This part closes one side of a printing chamber, 25 times a year. Seen from the side, with distances from the frame's front and heights from the floor, it is bounded by a front post whose rear face is at 40 mm, a rear post whose front face is at 740 mm, a rail with its top at 1,030 mm and a roof tube with its underside at 1,710 mm. A tube at 45° cuts off the upper front corner; its inner face runs from 1,493.4 mm height at the front post to 256.6 mm back at the roof tube. A 70 g humidity sensor with an M22 neck and a ring nut sits 540 mm back at 1,606 mm height. The chamber must keep out draughts.

The five tubes leave a pentagon, 700 mm along the foot and 680 mm high, with the front corner cut at 45°. One flat sheet fills it edge to edge with the tubes, so it can be stitch welded from either side and stays within their width. A sheet of exactly the opening's size has no play and won't go into a welded frame that comes out slightly small or out of square. So every edge comes in by 1 mm, which makes the sheet 698 mm by 678 mm; the stitches bridge that gap.

DC01 at 2 mm is stiff enough to hang a 70 g sensor on and thick enough to weld without much distortion. The wall then weighs about 7.1 kg.

The sensor gets a 22.5 mm hole, the standard size for 22 mm panel devices, which gives its neck 0.5 mm of room. The ring nut clamps on the flat sheet, so no boss or thread is needed. Outline and hole come from the same laser cut, which fixes the sensor's place without marking out. The powder coat follows once the frame is welded. Between the stitches the seam is still open and lets draughts in, so a bead of polyurethane sealant, laid on the finished coat, closes it all round.

CAD program (CadQuery, mm):

```python
"""Left wall. Its y counts from the frame's front, its z from the top of the rail, 1030 above the floor."""

import math
import cadquery as cq

DEPTH = 780
HEIGHT = 1750
TUBE = 40
HALF = TUBE / 2
SILL_Z = 1030
SLOPE, SLOPE_RUN = 45, 240
KNEE_Z = HEIGHT - SLOPE_RUN
MITRE_TAN = math.tan(math.radians(SLOPE / 2))
MITRE = HALF * MITRE_TAN
SHEET = 2
REAR_H = HEIGHT - TUBE - SILL_Z
WELD_GAP = 1                                   # along every edge, for the welded frame's errors; sealant closes it after the powder coat
SENSOR_AT = (540, 1606)
PANEL_HOLE = 22.5                              # IEC 60947-5-1 hole for 22 mm devices

knee = KNEE_Z - 2 * MITRE - SILL_Z
front, rear, top = TUBE + WELD_GAP, DEPTH - TUBE - WELD_GAP, REAR_H - WELD_GAP
shift = WELD_GAP * MITRE_TAN                   # keeps the gap along the slope too

result = (
    cq.Workplane("YZ")
    .polyline([(front, WELD_GAP), (rear, WELD_GAP), (rear, top), (TUBE + REAR_H - knee + shift, top), (front, knee - shift)])
    .close()
    .moveTo(SENSOR_AT[0], SENSOR_AT[1] - SILL_Z)
    .circle(PANEL_HOLE / 2)
    .extrude(SHEET)
)
```
